Our six-legged toy walks on these, so we need 180,000 a year.

Datum is the crank pin, which drives the leg round a circle of 5.66 mm radius. A second pin, 40 mm above it, is led by a rocker. Both are smooth snap pins that must turn freely in the leg. The shank is 4.7 mm, and the lips, 5.5 mm across, open out 7.0 mm from the leg's inner side. Each pin also has a collar, 5.9 mm across, that reaches 0.7 mm into the leg on that inner side. The leg has one 8 mm layer.

It leans up to 22 degrees. The next leg's foot comes within 11 mm, centre to centre, so stay under 10 mm wide.

The gears beside the leg reach 12.9 mm below the crank centre. They need 10 mm over the floor even at the lowest point of the walk.

If the foot jams, the stalled motor puts 53 N on the crank pin, across the leg. Floors are tables and short carpet. Children may want to pin other things to it.

The foot's length comes first. With the last hole 24 mm below the crank pin, the gears keep 14 mm over the floor at the lowest point. At 16 mm they would keep only 6. From top pin to foot that makes 64 mm, a straight beam with nine holes at 8 mm, 7.4 mm wide and 71.4 mm long. The round end is the foot, and the spare holes take whatever the child adds.

A jammed foot pushes back with 53 x 40 / 64 = 33 N. That bends the leg by 33 x 24 = 792 N·mm at the crank pin's hole, about 18 MPa. ABS stands that, and it moulds straight and cheaply.

The holes are 4.9 mm, so the smooth pins turn with 0.2 mm of play. Counterbores of 6.2 by 0.8 give the lips room to open, and on the inner side they take the collars.

Between the holes, pockets 3 mm deep from both faces leave a 1.8 mm web, which saves plastic and avoids sinks.

The part in CadQuery (millimetres):

```python
"""Leg. The origin is in the top pin's hole, at half the thickness; +x runs down to the foot, and the crank pin's hole is at x = 40."""

import math
import cadquery as cq

PITCH = 8
BEAM_W = 7.4
BEAM_T = 7.8
HOLE = 4.9
CBORE = 6.2
CBORE_H = 0.8
TUBE = 7.2  # the wall round a pin hole, between the pockets
POCKET_W = 5.2
POCKET_H = 3.0
PLAY = 0.2  # clearance of the system's running fits
DRAFT = 1
DRAFT_FINE = 0.6  # in bores and on deep cores
TAPER = math.tan(math.radians(DRAFT_FINE))


def pin_hole(length=BEAM_T):
    """The upper half of the room of a pin hole along z, drafted from the middle and counterbored."""
    seat, mouth = length / 2 - CBORE_H, length / 2 + PLAY
    return (
        cq.Workplane("XZ")
        .polyline([
            (0, 0),
            (HOLE / 2, 0),
            (HOLE / 2 + TAPER * seat, seat),
            (CBORE / 2 - 2 * TAPER, seat),
            (CBORE / 2, mouth),
            (0, mouth),
        ])
        .close()
        .revolve(360, (0, 0), (0, 1))
    )


def pocket():
    """The room of a pocket between two pin holes, from the upper face down."""
    y = POCKET_W / 2
    x = PITCH / 2 - math.sqrt((TUBE / 2) ** 2 - y**2)
    waist = PITCH / 2 - TUBE / 2
    return (
        cq.Workplane(cq.Plane((0, 0, BEAM_T / 2), (1, 0, 0), (0, 0, -1)))
        .moveTo(-x, -y)
        .lineTo(x, -y)
        .threePointArc((waist, 0), (x, y))
        .lineTo(-x, y)
        .threePointArc((-waist, 0), (-x, -y))
        .close()
        .extrude(POCKET_H, taper=DRAFT)
    )


def row(count, start=(0, 0)):
    return [(start[0] + PITCH * n, start[1]) for n in range(count)]


def beam(holes):
    """A straight arm with round ends, its pin holes, and a pocket in both faces between neighbours."""
    span = holes[-1][0] - holes[0][0]
    half = (
        cq.Workplane("XY")
        .center(holes[0][0] + span / 2, holes[0][1])
        .slot2D(span + BEAM_W, BEAM_W)
        .extrude(BEAM_T / 2, taper=DRAFT)
    )
    core = pocket()
    for x, y in holes[:-1]:
        half = half.cut(core.translate((x + PITCH / 2, y, 0)))
    room = pin_hole()
    for x, y in holes:
        half = half.cut(room.translate((x, y, 0)))
    return half.mirror("XY", union=True)


count = 9

holes = row(count)

result = beam(holes)
```
